We need a carrier for a key switch and a charging socket at the tail of a warehouse robot. Both must stay on the robot when its plastic rear shell comes off.

Heights are from the top of the aluminium plate you stand on, which is 6.35 mm thick and can be tapped where you like. The shell's window is 41 mm wide and runs from 15.7 to 87.7 mm high. Your outer face stands 1 mm inside the shell. The plate ends 12 mm in from that face, and a servo drive stands on it from 48 mm in. The switch has a 19 mm thread and a 22 mm bezel, the socket a 21 mm thread and a 28 mm bezel.

A battery strap lies on the same plate. It starts 7 mm inboard of the window's centreline, ends 7 mm short of your outer face, and its screw reaches 8.3 mm high. Expect a 200 N shove on the socket. Indoors, 300 a year.

The panel has to fill the window, take a shove and step round the strap. An L of laser-cut 4.76 mm S235, bent once and zinc plated, does all three.

The upright is 48 mm wide, so it overlaps the window by 3.5 mm on each side. It carries the switch in a 19.2 mm hole at 30.7 mm and the socket in a 21.3 mm hole at 65.7 mm. That leaves 10 mm between the bezels.

The foot is only 28 mm wide and set outboard, 3 mm clear of the strap. The panel widens just above the bend, so the press bends only the narrow part. Two M5 screws hold the foot through 6 mm holes, which let the panel be centred in the window.

The shove puts 12.7 N m on the foot. Across a screw hole that is about 150 MPa; 3 mm sheet would reach about 380 and yield at 235.

The part in OpenSCAD (millimetres):

```openscad
// Service panel. x runs to the robot's tail, y outboard and z up from the ground; the top of the aluminium heat plate lies at z = 129.29 (DRIVE_Z).

$fn = 96;

END_R = 422;  // both ends of the robot are arcs about its vertical axis
SHELL_WALL = 3.85;
RECESS_HALF = 24;
STOP_Z = 195;
BUTTON_HOLE = 19.2;
TAIL_RECESS_Y = 374;
PANEL_Z = [160, STOP_Z];
INLET_HOLE = 21.3;
PANEL_GAP = 1;
PANEL_TOP = 222;
PANEL_FOOT = [28, 324];  // the foot's width and tip
PANEL_SHOULDER = 141;
PANEL_SCREW_Y = [332, 347];
FLOOR_T = 4.76;
FRAME_T = 6.35;
DECK_T = 7.94;
DECK_Z = 100;
HEAT_SPACER = [12.7, 6.6, 15];
ARM_R = 5;
DECK_TOP = DECK_Z + DECK_T;
PANEL_Y = TAIL_RECESS_Y - SHELL_WALL - PANEL_GAP;
PANEL_SCREW_X = RECESS_HALF - PANEL_FOOT[0] / 2;

HEAT_Z = DECK_TOP + HEAT_SPACER[2];
DRIVE_Z = HEAT_Z + FRAME_T;

function arc(centre, r, from, to, steps = 24) =
    [for (i = [0:steps]) let (a = from + (to - from) * i / steps) centre + r * [cos(a), sin(a)]];

// A strip of sheet, bent at a right angle from the foot up into the panel.
module bent(thickness, radius, width) {
    bend = [PANEL_Y - thickness - radius, DRIVE_Z + thickness + radius];
    rotate([90, 0, 0])
        linear_extrude(width, center = true)
            polygon(concat(
                [[PANEL_FOOT[1], DRIVE_Z]],
                arc(bend, radius + thickness, -90, 0),
                [[PANEL_Y, PANEL_TOP], [PANEL_Y - thickness, PANEL_TOP]],
                arc(bend, radius, 0, -90),
                [[PANEL_FOOT[1], DRIVE_Z + thickness]]
            ));
}

// It stands on a heat plate behind a window of the rear shell; its foot leaves room for the battery's strap.
module tail_panel(side, bores) {
    difference() {
        bent(FLOOR_T, ARM_R, 2 * RECESS_HALF);

        linear_extrude(PANEL_SHOULDER) {
            translate([PANEL_Y, side * PANEL_FOOT[0]])
                square([PANEL_Y, 2 * RECESS_HALF], center = true);
            for (x = PANEL_SCREW_Y)
                translate([x, -side * PANEL_SCREW_X])
                    circle(d = 6);
        }

        for (i = [0:len(bores) - 1])
            translate([0, 0, PANEL_Z[i]])
                rotate([0, 90, 0])
                    cylinder(d = bores[i], h = END_R);
    }
}

tail_panel(-1, [BUTTON_HOLE, INLET_HOLE]);
```
